A frame is needed round the touchscreen of a bench titrator, to hide the edge of the display and keep splashed methanol out; the yearly need is 300. Measured from the picture's centre on the cover's sloping face, that face is 218 mm wide and runs 71.5 mm down to an upright nose, at 60° to it, and 72.5 mm up; ten M3x5 screws come through its 1.5 mm sheet at x ±33 and ±99, y ±58, and at x ±99, y 0. The picture is 154×86, and the screen's glass, 165×100, stands 1.2 mm proud of the sheet under a 3 mm foam frame, while a second foam strip, 3 mm square, runs outside the screws on a 209.5×130.5 rectangle with 4.25 mm corners; both foams want squeezing by a third.

At 300 a year I mill the frame from black rigid PVC plate of its own thickness, the back first, and need no mould. PVC bears splashed methanol; ABS would craze under it, first where the inserts strain it.

The thickness is 6 mm. Brass inserts for the ten screws sit in holes 4.5 mm deep, which leaves 1.5 mm of skin, so no screw shows. A pocket of 168 x 103 mm, 3.2 mm deep, takes the glass with 1.5 mm all round. With the glass 1.2 mm proud, the foam is left 2 mm, a third less than its 3. The outer strip lies in a channel 3.5 mm wide and 2 mm deep, for the same squeeze.

The window is 155 x 87.5 mm, just clear of the picture. A bevel 6.5 mm wide and 1.5 mm deep runs down to it, so a finger reaches the screen's edge. The front edge is cut upright to continue the nose, and rolls into the face with a 4 mm radius.

The part in FreeCAD (millimetres):

```python
"""Bezel."""

import math

import FreeCAD as App
import Part
from FreeCAD import Vector

WIDTH = 218
SLOPE_ANGLE = 30
BEZEL_L, BEZEL_T, BEZEL_CORNER, BEZEL_EDGE = 141, 6, 5, 2
BROW_R, BROW_CORNER = 4, 2.5  # the front edge stands upright over the nose and rolls into the face
BROW_TOP = BEZEL_T * math.tan(math.radians(SLOPE_ANGLE)) - BEZEL_L / 2
WINDOW_W, WINDOW_L, WINDOW_R = 155, 87.5, 2
BEVEL_W, BEVEL_DEPTH = 6.5, 1.5
POCKET_W, POCKET_L, POCKET_R, POCKET_DEPTH = 168, 103, 3.5, 3.2
BEZEL_PITCH_X, BEZEL_PITCH_Y = 66, 58  # ten screws all round
BEZEL_SCREWS = [(i * BEZEL_PITCH_X, j * BEZEL_PITCH_Y) for j in (-1, 0, 1) for i in (-1.5, -0.5, 0.5, 1.5) if j or abs(i) > 1]
SEAL_PATH = (209.5, 130.5, 4.25)
CHANNEL_W = 3.5
CHANNEL_DEPTH = 2
INSERT_D = 4
INSERT_HOLE_DEPTH = 4.5
LEAD_IN = 0.3


def rounded_rectangle(width, length, back_r, front_r, z=0):
    """A centred rectangular wire with its own corner radius at the back (+Y) and the front (-Y)."""
    corners = [(1, 1, back_r), (-1, 1, back_r), (-1, -1, front_r), (1, -1, front_r)]
    arcs = []
    for i, (sx, sy, r) in enumerate(corners):
        center = Vector(sx * (width / 2 - r), sy * (length / 2 - r), z)
        arcs.append(Part.makeCircle(r, center, Vector(0, 0, 1), 90 * i, 90 * i + 90))
    edges = []
    for i, arc in enumerate(arcs):
        edges.append(Part.makeLine(arcs[i - 1].Vertexes[-1].Point, arc.Vertexes[0].Point))
        edges.append(arc)
    return Part.Wire(edges)


def seal_band(width):
    """A band of that width along the bezel seal's path."""
    across, along, corner = SEAL_PATH
    outer_r, inner_r = corner + width / 2, corner - width / 2
    outer = Part.Face(rounded_rectangle(across + width, along + width, outer_r, outer_r))
    inner = Part.Face(rounded_rectangle(across - width, along - width, inner_r, inner_r))
    return outer.cut(inner)


def bezel_outline():
    return Part.Face(rounded_rectangle(WIDTH, BEZEL_L, BEZEL_CORNER, BROW_CORNER))


bezel = bezel_outline().extrude(Vector(0, 0, BEZEL_T))
top_edges = [e for e in bezel.Edges if e.CenterOfMass.z > BEZEL_T - 0.01]
bezel = bezel.makeFillet(BEZEL_EDGE, top_edges)

# side profile, with the brow's rounding drawn in
slope = math.radians(SLOPE_ANGLE)
half_turn = (math.pi / 2 - slope) / 2
setback = BROW_R * math.tan(half_turn)
brow_start = Vector(-WIDTH, BROW_TOP - setback * math.sin(slope), BEZEL_T - setback * math.cos(slope))
brow_middle = Vector(
    -WIDTH,
    BROW_TOP + setback - BROW_R * math.sin(half_turn),
    BEZEL_T - BROW_R + BROW_R * math.cos(half_turn),
)
brow_end = Vector(-WIDTH, BROW_TOP + setback, BEZEL_T)
side = Part.Wire([
    Part.makePolygon([
        brow_end,
        Vector(-WIDTH, BEZEL_L, BEZEL_T),
        Vector(-WIDTH, BEZEL_L, 0),
        Vector(-WIDTH, -BEZEL_L / 2, 0),
        brow_start,
    ]),
    Part.Arc(brow_start, brow_middle, brow_end).toShape(),
])
bezel = bezel.common(Part.Face(side).extrude(Vector(2 * WIDTH, 0, 0)))

window = Part.Face(rounded_rectangle(WINDOW_W, WINDOW_L, WINDOW_R, WINDOW_R))
bezel = bezel.cut(window.extrude(Vector(0, 0, BEZEL_T)))

# the shallow bevel that lets a finger reach the edge of the screen
bevel_r = WINDOW_R + BEVEL_W
bevel = Part.makeLoft([
    rounded_rectangle(WINDOW_W, WINDOW_L, WINDOW_R, WINDOW_R, BEZEL_T - BEVEL_DEPTH),
    rounded_rectangle(WINDOW_W + 2 * BEVEL_W, WINDOW_L + 2 * BEVEL_W, bevel_r, bevel_r, BEZEL_T),
], True, True)
bezel = bezel.cut(bevel)

pocket = Part.Face(rounded_rectangle(POCKET_W, POCKET_L, POCKET_R, POCKET_R))
bezel = bezel.cut(pocket.extrude(Vector(0, 0, POCKET_DEPTH)))
bezel = bezel.cut(seal_band(CHANNEL_W).extrude(Vector(0, 0, CHANNEL_DEPTH)))

for x, y in BEZEL_SCREWS:
    bezel = bezel.cut(Part.makeCylinder(INSERT_D / 2, INSERT_HOLE_DEPTH, Vector(x, y, 0)))
    bezel = bezel.cut(Part.makeCone(INSERT_D / 2 + LEAD_IN, INSERT_D / 2, LEAD_IN, Vector(x, y, 0)))

result = bezel
Part.show(result)
```
